- Closes the lever end of a magnetic lifter's body and holds the rotor's front bearing central. 2,000 a year.
- Datum: rotor axis, and the body's steel end face as z = 0, outwards positive.
- It lies across two opposite magnetic poles and must not bridge them.
- Body's end: 168 wide up to 42 above the axis, then sloping in to 67 wide at the top, 111 above; corners rounded 6 and 3.
- Body bore: 80 across. Bearing: sealed on both sides, 72 outside, 12 wide, from z -10.1 to z 1.9; only its outer ring may be touched.
- A 50 mm journal turns in the middle and ends at z 5; a 43 hub goes on outwards.
- M10 screws at (±30, 88.5) and (±70, -37).
- Fixed pins, seated in the body, pass through: 18 across at (±69.5, -15.65) and 19 across at (-68.5, 34).
- The load lies 57 below the axis. A round bar under the body can rise to 49 below, over the middle 16 mm.
- Moving lever parts come within 16.5 of the end face.
- Damp and dusty.

Aluminium 6061-T6 keeps the two poles apart magnetically and mills quickly. The plate is 5 mm thick. A spigot of 79.96 by 10 long drops into the 80 bore, so the bore and not the screws centres the bearing.

The 72 seat is 12 deep from the spigot's end and leaves 3 mm of plate behind the bearing. Inside 66 mm the floor is relieved by another 0.5, so only the outer ring touches. The 56 opening clears the turning journal by 3 all round.

The pin holes are 1 mm larger than the pins, because the body locates those. The lower edge stops 50 below the axis, 7 above the load, and a notch in its middle goes 3 higher to clear a round bar. The outside is painted against damp.

CAD program (FreeCAD, mm):

```python
"""Front cover."""

import math

import FreeCAD as App
import Part
from FreeCAD import Vector

WIDTH = 168
HEIGHT = 168
SIDE_HEIGHT, TOP_WIDTH = 99, 67
SHOULDER_R, CREST_R = 6, 3
AXIS_Z = 57
BORE_D = 80
LEAD_IN = 0.5
METRIC = {6: (1, 10, 5, 6.6), 8: (1.25, 13, 6, 9), 10: (1.5, 16, 8, 11), 12: (1.75, 18, 10, 13.5)}
BODY_THREAD = 10
COVER_SCREWS = [(30, 145.5), (70, 20)]  # x, z on each side; here and in names ending in _Z, z is the height above the load
COVER_T, COVER_FOOT, COVER_EDGE = 5, 7, 1
NOTCH_WIDTH, NOTCH_TOP_WIDTH, NOTCH_Z, NOTCH_R = 41, 28, 10, 10
HUB_OPENING = 56
SPIGOT_D, SPIGOT_LENGTH = BORE_D - 0.04, 10
RING_RELIEF, RING_SHOULDER = 0.5, 3  # only the outer ring touches the cover
FRONT_BEARING = (50, 57, 72)
BEARING_WIDTH = 12
LEVER_ANGLE = 7
STEM_D = 30
STOP_D = 18
STOP_X = 69.5
LOCK_D = 19
LOCK_X = -68.5
LOCK_Z = 91
PIN_CLEARANCE = 1
STOP_Z = (AXIS_Z + STOP_X * math.tan(math.radians(LEVER_ANGLE))
          - (STEM_D + STOP_D) / 2 / math.cos(math.radians(LEVER_ANGLE)))
FRONT_PINS = [(STOP_X, STOP_Z, STOP_D), (-STOP_X, STOP_Z, STOP_D), (LOCK_X, LOCK_Z, LOCK_D)]
COVER_HOLES = [(side * x, z - AXIS_Z) for x, z in COVER_SCREWS for side in (1, -1)]


def near(edges, *points):
    """The upright edges of a plate that stand at these points."""
    return [min(edges, key=lambda e: e.CenterOfMass.distanceToPoint(Vector(x, y, COVER_T / 2)))
            for x, y in points]


def cover_plate():
    """The body's section about the rotor axis, clear of the load and notched over a round bar."""
    half = [(NOTCH_TOP_WIDTH / 2, NOTCH_Z), (NOTCH_WIDTH / 2, COVER_FOOT), (WIDTH / 2, COVER_FOOT), (WIDTH / 2, SIDE_HEIGHT), (TOP_WIDTH / 2, HEIGHT)]
    right = [(x, z - AXIS_Z) for x, z in half]
    left = [(-x, y) for x, y in right]
    corners = [Vector(x, y, 0) for x, y in right + left[::-1]]
    outline = Part.Face(Part.makePolygon(corners + corners[:1]))
    plate = outline.extrude(Vector(0, 0, COVER_T))
    for corner, radius in ((0, NOTCH_R), (3, SHOULDER_R), (4, CREST_R)):
        plate = plate.makeFillet(radius, near(plate.Edges, right[corner], left[corner]))
    return plate


def hole(x, y, radius):
    """A cutter that goes right through the cover and its spigot."""
    return Part.makeCylinder(radius, SPIGOT_LENGTH + COVER_T + 2, Vector(x, y, -SPIGOT_LENGTH - 1))


def cover(bearing, shim=0):
    """An end cover: z = 0 lies on the body's steel end face, and the spigot below it centres the bearing in the bore."""
    seat, depth = bearing[2] / 2, BEARING_WIDTH + shim
    part = cover_plate()
    part = part.makeChamfer(COVER_EDGE, [e for e in part.Edges if e.CenterOfMass.z > COVER_T - 0.001])
    spigot_end = Vector(0, 0, -SPIGOT_LENGTH)
    part = part.fuse(Part.makeCylinder(SPIGOT_D / 2, SPIGOT_LENGTH, spigot_end)).removeSplitter()
    part = part.cut(Part.makeCylinder(seat, depth, spigot_end))
    part = part.cut(Part.makeCylinder(seat - RING_SHOULDER, depth + RING_RELIEF, spigot_end))
    part = part.makeChamfer(LEAD_IN, [e for e in part.Edges if e.CenterOfMass.z < -SPIGOT_LENGTH + 0.001])
    return part.cut([hole(x, y, METRIC[BODY_THREAD][3] / 2) for x, y in COVER_HOLES])


part = cover(FRONT_BEARING)
part = part.cut(hole(0, 0, HUB_OPENING / 2))
for x, z, d in FRONT_PINS:
    part = part.cut(hole(x, z - AXIS_Z, (d + PIN_CLEARANCE) / 2))

result = part
Part.show(result)
```
